The hip width of an exoskeleton is set by sliding two flat arms along a beam behind the wearer's back, and clamping them. This piece goes between the clamp screws and an arm. Distances run sideways from the middle of the back.

- Arm: 55 mm high, with a 9 mm slot along its middle for the screws. A 1 mm plastic liner covers its face.
- Two M8 button-head screws, heads 14 mm across, at 68 and 90, on the arm's centre line.
- The beam ends at 115. The other arm's clamp begins beyond the middle.
- Peak hip torque twists the arm by 110 N m. To hold it, the two screws together must press with at least 4.1 kN.
- The arm must slide freely once the screws are slack.
- A rigid back shell lies 10 mm in front of the liner; the screw heads, 4.4 mm high, must fit in that gap too.
- 120 a year, for both sides.

Without a keeper, each 14 mm screw head would bear on two strips only 2.5 mm wide beside the arm's slot, and dig into the plastic liner. A plate spreads that force over more of the liner. It adds no lever against the twist: that rocks the arm over its edge on the beam, 27 mm from the centre line, where 110 / 0.027 gives the 4.1 kN with or without a keeper.

The plate is 54 mm high, just inside the arm's edges, so that it backs the whole liner, and runs from 50 to 115, flush with the beam's end. It is 4 mm 6061, laser-cut with both holes in one pass, then tumbled to take the burr off the liner side, and anodised.

The 9 mm holes clear the M8 screws. The outline is symmetrical about its centre line, so the same plate turns round for the other side.

CAD program (build123d, mm):

```python
"""Arm keeper."""

from build123d import *

ARM_W = 55
BEAM_SIZE = (230, 75)
CLAMP_Y = (68, 90)
ARM_KEEPER = (50, BEAM_SIZE[0] / 2, ARM_W - 1)
ARM_KEEPER_T = 4
CLEARANCE = {2: 2.4, 2.5: 2.9, 3: 3.4, 4: 4.5, 5: 5.5, 6: 6.6, 8: 9}
CUT, ADD = Mode.SUBTRACT, Mode.ADD


def pad(sketch, low, top, mode=ADD, on=Plane.XY):
    """A sketch extruded between two heights over a plane."""
    extrude(on.location * Pos(0, 0, low) * sketch, amount=top - low, dir=on.z_dir, mode=mode)


def rectangle(x0, x1, y0, y1, radius=0):
    with BuildSketch() as sketch:
        with Locations(((x0 + x1) / 2, (y0 + y1) / 2)):
            RectangleRounded(abs(x1 - x0), abs(y1 - y0), radius) if radius else Rectangle(abs(x1 - x0), abs(y1 - y0))
    return sketch.sketch


def pierce(d, at):
    with Locations(*at):
        Circle(d / 2, mode=CUT)


def arm_keeper_blank():
    """X from the middle of the back; turned round for the other side."""
    start, end, height = ARM_KEEPER
    with BuildSketch() as blank:
        add(rectangle(start, end, -height / 2, height / 2, 4))
        pierce(CLEARANCE[8], [(y, 0) for y in CLAMP_Y])
    return blank.sketch


blank = arm_keeper_blank()
t = ARM_KEEPER_T

with BuildPart() as plate:
    pad(blank, 0, t)

result = plate.part
```
